The glazed lid of a cold frame slopes down to its hinges, and this is the frame member along that low edge. Datum: the lid's outer rear edge, its underside and the middle of its length.

- The lid is 1170 mm long and 20 mm thick. The side members are 38 mm wide and meet this one at 45 degrees; a 6 mm dowel in each, 17 mm from the lid's end and 14 mm up, enters 13 mm.
- Two panes, 2 mm thick, have their undersides 10 mm up and their edges 31 mm in. Clear openings start 38 mm in and run from 17.5 to 547 mm each side of the middle.
- A bead, 16 x 10 mm, holds the panes from below.
- A centre bar's tenon, 35 mm wide, lies from 5 to 10 mm up and ends 12 mm in; it brings up to 38 N.
- Hinge screws, 3 mm, enter the outer edge 11 mm up, at 405, 420 and 435 mm each side, 18.5 mm deep.
- Rain on the panes must get out here.

3,000 a year.

Rain collects against this member, so drainage comes first. Four 8 mm holes run right through it, centred 12 mm up, level with the panes' top surface. They stand 22 mm in from the ends of each opening, clear of the hinge screws, and the lid's slope empties them outward.

The section is 38 x 20 mm pine, mitred on the saw and routed. A 16 x 10 mm rebate takes the bead, and a step 7 mm wide and 2.5 deep above it takes the pane's edge. Above the pane 7.5 mm of lip remains, and 22 mm of full-depth wood outside.

For the centre bar I rout a round-ended mortise, 40.2 x 5 mm and 10.5 deep, so its straight part admits the 35 mm tenon and 0.5 mm is spare at the bottom. Dowel bores are 6 mm and also 0.5 mm over depth. The hinge screws get 2 mm pilots, 19 mm deep.

CAD program (CadQuery, mm):

```python
"""Rear rail."""

import cadquery as cq

LENGTH = 1170
LID_T = 20
LID_R = 1
FRAME_W, BEAD_W, BEAD_T, BAR_W = 38, 16, 10, 35
LAND = FRAME_W - BEAD_W
PANE_T = 2
PANE_LAP = 6
PANE_ROOM = 1
STEP_W = PANE_LAP + PANE_ROOM
STEP_D = PANE_T + 0.5
LIGHT_L = (LENGTH - BAR_W) / 2 - FRAME_W
TENON_T = 5
TENON_IN = 12
MORTISE_L, MORTISE_IN = BAR_W + TENON_T + 0.2, TENON_IN - 0.5
DOWEL_D = 6
DOWEL_IN = 17
DOWEL_Z = 14
DOWEL_END = 4
WEEP_D, WEEP_Z, WEEP_IN = 8, BEAD_T + PANE_T, 22  # weep holes, level with the pane's top, lead the rain out through the rear rail
HINGE_X = 420
LEAF_HOLE = 11
LEAF_SCREWS = (15, 3)
RAIL_PILOT = (2, 19)
RAIL_BORE = (DOWEL_D, LAND - DOWEL_END + 0.5)


def drilled(blank, places, size):
    """The blank with holes of one size (diameter, depth) drilled in from the outer face, y = 0."""
    return blank.copyWorkplane(cq.Workplane("XZ")).pushPoints(places).hole(*size)


def row(pitch, count):
    return [(n - (count - 1) / 2) * pitch for n in range(count)]


HINGE_HOLES_X = [x + dx for x in (-HINGE_X, HINGE_X) for dx in row(*LEAF_SCREWS)]
RAIL_HINGE_HOLES = [(x, LEAF_HOLE) for x in HINGE_HOLES_X]
DOWELS_X = row(LENGTH - 2 * DOWEL_IN, 2)
LIGHTS_X = row(LIGHT_L + BAR_W, 2)
WEEPS_X = [x + dx for x in LIGHTS_X for dx in row(LIGHT_L - 2 * WEEP_IN, 2)]


def make_member(length):
    """A mitred side of the lid's frame: outer edge y = 0, underside z = 0."""
    centered = (True, False, False)
    bead = cq.Workplane("XY", origin=(0, LAND, 0)).box(length, BEAD_W, BEAD_T, centered=centered)
    step = cq.Workplane("XY", origin=(0, FRAME_W - STEP_W, 0)).box(
        length, STEP_W, BEAD_T + STEP_D, centered=centered
    )
    mitred = (
        cq.Workplane("XY")
        .polyline([
            (-length / 2, 0),
            (length / 2, 0),
            (length / 2 - FRAME_W, FRAME_W),
            (-length / 2 + FRAME_W, FRAME_W),
        ])
        .close()
        .extrude(LID_T)
    )
    return (
        cq.Workplane("XY")
        .box(length, FRAME_W, LID_T, centered=centered)
        .edges("|X")
        .fillet(LID_R)
        .cut(bead)
        .cut(step)
        .intersect(mitred)
    )


def make_rail():
    land = cq.Workplane("XZ", origin=(0, LAND, 0))
    mortise = (
        land.center(0, BEAD_T - TENON_T / 2)
        .slot2D(MORTISE_L, TENON_T)
        .extrude(LAND - MORTISE_IN)
    )
    bores = (
        cq.Workplane("XZ", origin=(0, LAND, 0))
        .pushPoints([(x, DOWEL_Z) for x in DOWELS_X])
        .circle(RAIL_BORE[0] / 2)
        .extrude(RAIL_BORE[1])
    )
    return make_member(LENGTH).cut(mortise).cut(bores)


rail = drilled(make_rail(), [(x, WEEP_Z) for x in WEEPS_X], (WEEP_D, FRAME_W))

result = drilled(rail, RAIL_HINGE_HOLES, RAIL_PILOT)
```
